- The visible front band of a lamp canopy over a machine. It hides the lamps and closes the gap between the canopy's underside and its roof.
- Datum: the middle of the canopy's front line at its lower edge.
- The roof above is 1,600 mm wide, has front corners of 150 mm radius, and begins 151 mm up.
- Frame girders begin 150 mm behind the front, with outer faces 1,597 mm apart. Each has an M4 thread 166 mm behind the front and 135 mm up.
- The canopy's flat side skins begin 180 mm behind the front, flush with this part.
- A flat rim is welded inside along the lower edge.
- It carries no load but a knock from a head or hand. 150 a year.

Everyone facing the machine sees this band, so it should have no joint at the front or in the corners. It is made in one piece from a laser-cut strip of 1.5 mm DC01, about 1,830 x 151 mm, with both corners rolled to 150 mm outside radius to follow the roof. Rolling needs no die of its own.

At 1.5 mm its inner faces are 1,597 mm apart, which is exactly the width over the girders, so it lies against them without packing.

Each end runs 30 mm straight beyond its corner. That puts the 4.5 mm screw hole on flat metal, 16 mm past the bend, where a button head sits properly. The ends also butt against the side skins in one plane. The rolled corners and the rim welded inside keep the lower edge stiff against knocks.

The model, in FreeCAD:

```python
"""Fascia."""

import FreeCAD as App
import Part
from FreeCAD import Vector

LEFT = Vector(-1, 0, 0)
CLEAR = {3: 3.4, 4: 4.5, 5: 5.5, 6: 6.6, 8: 9, 10: 11, 12: 13.5}
SKIN = 1.5
HALF = 800
CEILING, EAVES, CANOPY_FRONT, CANOPY_R = 1815, 1966, -940, 150
CORNER_Y = CANOPY_FRONT + CANOPY_R
FASCIA_END, FASCIA_SCREW = CORNER_Y + 30, (CORNER_Y + 16, 1950)


def block(wide, y, high, long, r):
    """A block from y to high, with its two upright edges at y rounded."""
    box = Part.makeBox(wide, high - y, long, Vector(-wide / 2, y, 0))
    edges = [
        e for e in box.Edges
        if abs(e.CenterOfMass.y - y) < 1e-6 and abs(e.CenterOfMass.z - long / 2) < 1e-6
    ]
    return box.makeFillet(r, edges)


def channel(wide, high, t, r, long):
    """A bent sheet channel, open towards +y, with inside bend radius r."""
    outer = block(wide, 0, high, long, r + t)
    inner = block(wide - 2 * t, t, high, long, r)
    return outer.cut(inner)


part = channel(2 * HALF, FASCIA_END - CANOPY_FRONT, SKIN, CANOPY_R - SKIN, EAVES - CEILING)
hole = Part.makeCylinder(
    CLEAR[4] / 2,
    2 * HALF,
    Vector(HALF, FASCIA_SCREW[0] - CANOPY_FRONT, FASCIA_SCREW[1] - CEILING),
    LEFT,
)

result = part.cut(hole)
Part.show(result)
```
